- Holds the two folded propeller blades of a drone's arm still during transport.
- Sits on the arm's round tube, 40 mm outside. Slid over the blade tips and off them by hand, daily, without tools. For flight it stays on the tube, drawn clear of the tips toward the arm's hinge and turned under the tube; left upright, it would stand in the rotor's path.
- Measured from the tube's axis, the blade tips lie 27 mm to each side and 66 to 72 mm above it. Each is about 27 mm wide here, slightly tilted, and runs on 16 mm or more past the keeper. Each blade is pinned at the hub, where a stop keeps it from swinging further inward; only friction keeps it from swinging outward.
- Must not scratch the blades or the tube.
- Load: the blades' own weight on rough tracks; in flight the rotor's downwash, under 2 N.
- Rain, mud and spray residue.
- 1,800 a year.

A soft part that grips a tube and cradles two blades can be a flat profile, so I laser cut it from 20 mm foam sheet. It needs no mould, and clean foam can't mark the blades. The sheet must be closed-cell polyethylene, which doesn't soak up rain or spray. Grit that sticks to it would scratch, so it has to be rinsed off.

The bore is 39 mm for the 40 mm tube, open below through a mouth about 28 mm wide. The keeper therefore snaps over the tube and stays there. In flight it hangs from its jaws, and how hard they hold depends on the foam: the first keepers must be pulled with a spring balance, and hold well over the downwash's 2 N. A star-shaped cut-out above the tube frees the two jaws, which are about 20 mm wide at the side, so that they can spread.

Each blade gets its own slot, from 7 to 44 mm beside the middle and from about 55 to 74 mm up. That leaves room inside and below a 27 mm tip, so the keeper slides on over both tips at once. At the tips' height the slot's outer side is about 42 mm from the middle, 1 mm or so outside the blade, and keeps it from swinging out; the stop at the hub keeps it from swinging in. The 14 mm of foam between the slots keeps the blades apart. The outer edge is a shallow arc, and its corners are rounded.

CAD program (OpenSCAD, mm):

```openscad
// Blade keeper.

$fn = 96;

TUBE_D = 40;
KEEPER_T = 20;
KEEPER_HOLLOW_R = 600;  // its outer edge is a shallow arc
KEEPER_HOLLOW = 3.5;
KEEPER_RIM = [[15, -22], [43, -22], [61, 32], [58, 57], [60, 90]];  // one half
KEEPER_STAR = [[5, 28], [6, 42], [21, 37], [13, 25], [17, 21], [28, 28], [33, 10], [16, 11]];
KEEPER_SLOT = [[7, 56], [44, 54], [41, 74], [7, 74]];
RIM_FILLET = 8;
SLOT_FILLET = 2.5;
eps = 0.01;

// An outline from its half at positive x.
function both_sides(half) =
    concat(half, [for (i = [len(half) - 1 : -1 : 0]) [-half[i][0], half[i][1]]]);

// The rim with its inner and outer corners rounded.
module rim() {
    offset(r = RIM_FILLET)
        offset(delta = -RIM_FILLET)
            offset(r = -RIM_FILLET)
                offset(delta = RIM_FILLET)
                    difference() {
                        polygon(both_sides(KEEPER_RIM));
                        translate([0, KEEPER_RIM[4][1] - KEEPER_HOLLOW + KEEPER_HOLLOW_R])
                            circle(KEEPER_HOLLOW_R, $fn = 720);
                    }
}

// The gap between the two feet, open into the tube's hole.
module mouth() {
    foot = KEEPER_RIM[0];
    polygon(both_sides([[foot[0] - 1, -10], foot, [foot[0], foot[1] - eps]]));
}

module slot() {
    offset(r = SLOT_FILLET)
        offset(delta = -SLOT_FILLET)
            polygon(KEEPER_SLOT);
}

linear_extrude(KEEPER_T)
    difference() {
        rim();
        mouth();
        circle(TUBE_D / 2 - 0.5);
        polygon(both_sides(KEEPER_STAR));
        slot();
        mirror([1, 0]) slot();
    }
```
